Inside a petrol tank's vent valve, a soft rubber disc closes the vapour outlet. It needs a stiff backing that hangs it from the float below. Datum: the disc's underside, on its axis.

The disc is 20 mm across. A neck in its middle, 5 mm thick and 1.4 mm long, ends in a 6.2 mm bulb that is pulled through your part. The float has two 2.6 mm pegs at x ±12.5 mm, with 4.2 mm heads formed after assembly. Your part must slide and tilt on them freely. Four ribs on the float, between 7.5 and 10.5 mm from the axis at 45 degrees to the pegs, limit the tilt and must find something to touch.

Forces are tiny, about 0.1 N, so nothing may stick. The housing's bore is 42 mm. It sits in petrol vapour and is splashed with fuel; we use 100,000 a year.

With 0.1 N to move it, the part should be light and loose rather than strong. A flat acetal plate does the job: it slides well on plastic pegs and doesn't corrode.

I make it 1.6 mm thick. The rubber neck is 1.4 mm long, so it is stretched by 0.2 mm and holds the disc flat against the plate. The middle hole is 5 mm, the size of the neck, and the 6.2 mm bulb can't slip back by itself.

The round part is 21 mm across. That backs the whole disc and reaches over the four ribs. Two rounded ears, 6.2 mm wide, carry the peg holes. These are 3 mm for 2.6 mm pegs, enough for the plate to tilt without binding, yet the 4.2 mm heads still catch it. All edges run straight through, so a plain two-plate mould makes it.

The model, in CadQuery:

```python
"""Closure carrier."""

import cadquery as cq

PLAY = 0.2
BUTTON_D = 5
CARRIER_D = 21
CARRIER_T = 1.6
HANGER_X = 12.5
HANGER_D = 2.6

hanger_bar = (
    cq.Workplane("XY")
    .slot2D(2 * HANGER_X + HANGER_D + 3.6, HANGER_D + 3.6)
    .extrude(-CARRIER_T)
)

carrier = (
    cq.Workplane("XY")
    .circle(CARRIER_D / 2)
    .extrude(-CARRIER_T)
    .union(hanger_bar)
    .pushPoints([(0, 0)])
    .hole(BUTTON_D)
    .pushPoints([(-HANGER_X, 0), (HANGER_X, 0)])
    .hole(HANGER_D + 2 * PLAY)
)

result = carrier
```
